Hydraulic valves on the left of a machine's column need a housing against rain and knocks. The column has four M8 threads, 150 mm apart across and 324 mm apart in height. The same screws clamp an 8 mm mounting plate inside, which carries the 14.5 kg valve set: 304 mm high and 156 mm deep off the plate. Four pipes rise 85 mm to either side of its middle and need about 50 mm above it; cables need as much below. Top, floor and outer cover are separate parts. The rear wall takes a 230 V charging socket for a 22 mm hole, low down, 143 mm out from the column, and a 350 g handset parks on the front wall by its magnet. 200 a year, outdoors.

The valves hang on the mounting plate, which the screws clamp through the housing to the column. The housing itself therefore only keeps weather and knocks out, and 2 mm sheet is enough. Mild steel also lets the handset's magnet hold.

Back, front and rear wall are one laser-cut blank with two bends, so no seam runs down the column side where water collects. The open side faces outward for access to the valves. It is 176 mm deep: 2 mm of sheet, the 8 mm plate and 156 mm of valves leave 10 mm to the edge. A height of 408 mm leaves 54 mm above the valve set and 50 mm below it, and a width of 250 mm clears the pipes by more than 30 mm.

Four 9 mm holes suit the M8 screws. The socket gets a 22.5 mm hole, cut in the flat blank. Edges are broken by 0.3 mm.

The socket brings in 230 V, so the housing must be earthed. Paint alone would part it from the zinc-plated mounting plate, on which the socket's earth wire ends. Before painting, the inside of the back is therefore masked over 232 x 366 mm in its middle, 5 mm more all round than the plate, so that the plate is clamped on bare steel. Bare spots round the screw holes alone would not do: the stiff plate would rest on the paint around them. The bare steel is greased against rust before the plate goes on. The masked area has no shape of its own, so a comment in the model gives it.

The model, in CadQuery:

```python
"""Valve box. x = 0 is the column's left face, and the box lies toward -x; y runs forward from the machine's steering axis, z up from the ground.
INLET_AT alone counts its x from the machine's middle, COLUMN_OUT inside that face."""

import cadquery as cq

SKIN = 2
PLATE = 12
CLEAR = {3: 3.2, 4: 4.5, 5: 5.5, 6: 6.6, 8: 9, 10: 11, 12: 13.5, 16: 17.5}
EDGE_BREAK = 0.3  # brushed onto the cut edges that a hand meets
COLUMN_IN = 50
COLUMN_OUT = COLUMN_IN + PLATE
BOX_Y = (150, 400)
BOX_Z = (648, 1056)
BOX_DEEP = 176
BOX_BOLTS = [(y, z) for y in (180, 330) for z in (690, 1014)]
PANEL_HOLE = 22.5
INLET_AT = (-205, 700)


def box_body():
    return (
        cq.Workplane("XY", origin=(0, 0, BOX_Z[0]))
        .polyline([
            (-BOX_DEEP, BOX_Y[0]),
            (0, BOX_Y[0]),
            (0, BOX_Y[1]),
            (-BOX_DEEP, BOX_Y[1]),
            (-BOX_DEEP, BOX_Y[1] - SKIN),
            (-SKIN, BOX_Y[1] - SKIN),
            (-SKIN, BOX_Y[0] + SKIN),
            (-BOX_DEEP, BOX_Y[0] + SKIN),
        ])
        .close()
        .extrude(BOX_Z[1] - BOX_Z[0])
        .edges("|Z").edges(">>X[-2]").fillet(SKIN)
        .edges("|Z and >X").fillet(2 * SKIN)
        .copyWorkplane(cq.Workplane("YZ"))
        .pushPoints(BOX_BOLTS)
        .hole(CLEAR[8])
    )


# Masked before painting: the inside of the back, 232 x 366 in its middle, where the mounting plate earths the box
result = (
    box_body()
    .copyWorkplane(cq.Workplane("XZ", origin=(0, BOX_Y[0], 0)))
    .pushPoints([(COLUMN_OUT + INLET_AT[0], INLET_AT[1])])
    .hole(PANEL_HOLE, 2 * SKIN)
    # Along the outline of the bent plate, on both of its faces
    .faces("<X or <Z or >Z")
    .edges("not (<X and |Y)")
    .chamfer(EDGE_BREAK)
)
```
